Under the bed of a tote robot, the left and right wheel frames slide in and out on 12 mm rods. A left and a right rod lie in line, and this part holds the inner ends of both.

From the rods' axis and the robot's middle:
- Each rod's inner end moves between 35.5 and 0.5 mm from the middle. It has a 1 mm chamfer.
- Lined bushes of 12 x 14 x 10 mm are to hand.
- Below is a cross member, 25 mm wide, its top 26 mm under the axis. It has countersunk M5 holes 20 mm to either side of the middle.
- A tray slides past 12 mm above the axis. With it slides a 12 mm shaft, which lies square to the rods, its centre 14 mm under their axis; its near side comes to 46.2 mm from the middle.
- On rails, with the rods fully out, each presses down with up to 200 N, or up with up to 50. While the robot climbs, only the wheel frame's weight remains.

Dust is normal. 1,000 a year.

Both rods must run in line, so one 14 mm bore is reamed right through and takes a bush at each end. The rods nearly meet in the middle, which also rules out a solid web there.

The block is 90 mm long, which clears the tray's shaft by 1.2. Its bushes lie from 35 to 45 mm, so a rod that is fully out still has 9.5 mm in its bush, and 8.5 of these bear, behind the chamfer. The pressure is 200 / (12 x 8.5) = 2.0 MPa.

Sawn 6061 flat bar of 20 x 35 mm needs only drilling, reaming and tapping in a jig. The top stands 9 mm above the axis and clears the tray by 3. That leaves just 2 mm over the bore, which is enough for the 50 N that may point up; the main load points down into the 19 mm below it. Two M5 threads in the foot, 10 mm deep, end well short of the bore.

The model, in build123d:

```python
"""Rod block."""

from functools import cache
from build123d import *

SIDES = (-1, 1)
PITCH = {3: 0.5, 4: 0.7, 5: 0.8, 6: 1, 8: 1.25, 10: 1.5}  # metric coarse threads
LEAD_IN = 0.4  # chamfer at the mouth of a seat
FLOOR = 14
MEMBER_H = 12
ROD_Z = 52
ROD_D = 12
ROD_BLOCK_HALF, ROD_BLOCK_W, ROD_BLOCK_SCREW_Y = 45, 20, 20


def facing(point, way):
    return Location(Plane(point, z_dir=way))


def below(points, z=0):
    return [facing((x, y, z), (0, 0, -1)) for x, y in points]


def shape(points, r=0):
    """A polygon with rounded corners; a third number is that corner's own radius."""
    with BuildSketch() as sketch:
        with BuildLine():
            Polyline(*[p[:2] for p in points], close=True)
        make_face()
        for p in points:
            if radius := p[2] if len(p) > 2 else r:
                fillet(sketch.vertices().sort_by_distance((*p[:2], 0))[0], radius)
    face = sketch.face()
    return face if face.normal_at().Z > 0 else -face


def section(profile):
    """The half section (r, z) of a round piece."""
    return Plane.XZ * shape(profile)


def box(x0, x1, y0, y1, z0, z1, mode=Mode.ADD):
    with Locations(((x0 + x1) / 2, (y0 + y1) / 2, (z0 + z1) / 2)):
        Box(abs(x1 - x0), abs(y1 - y0), abs(z1 - z0), mode=mode)


@cache
def cutter(profile):
    with BuildPart() as tool:
        revolve(section([(0, 0), *profile, (0, profile[-1][1])]), Axis.Z)
    return tool.part


def holes(d, depth, places, *profile):
    """Plain holes, or stepped ones along the profile (r, z)."""
    tool = cutter(profile or ((d / 2, 0), (d / 2, -depth)))
    with Locations(*places):
        add(tool, mode=Mode.SUBTRACT)


def seats(d, depth, places, shoulder=0, through=0):
    """Seats with a lead-in; behind a shoulder of the width given, a smaller bore runs through."""
    behind = [(d / 2 - shoulder, -depth), (d / 2 - shoulder, -through)] if shoulder else []
    holes(d, depth, places, (d / 2 + LEAD_IN, 0), (d / 2, -LEAD_IN), (d / 2, -depth), *behind)


def tapped(d, depth, places):
    """Blind threads; the core hole runs three pitches deeper."""
    core = (d - PITCH[d]) / 2
    holes(d, depth, places, (d / 2, 0), (d / 2, -depth), (core, -depth), (core, -depth - 3 * PITCH[d]))


foot = FLOOR + MEMBER_H - ROD_Z
with BuildPart() as part:
    box(-ROD_BLOCK_W / 2, ROD_BLOCK_W / 2, -ROD_BLOCK_HALF, ROD_BLOCK_HALF, foot, foot + 35)
    seats(ROD_D + 2, 2 * ROD_BLOCK_HALF, [facing((0, s * ROD_BLOCK_HALF, 0), (0, s, 0)) for s in SIDES])
    tapped(5, 10, below([(0, s * ROD_BLOCK_SCREW_Y) for s in SIDES], foot))

result = part.part
```
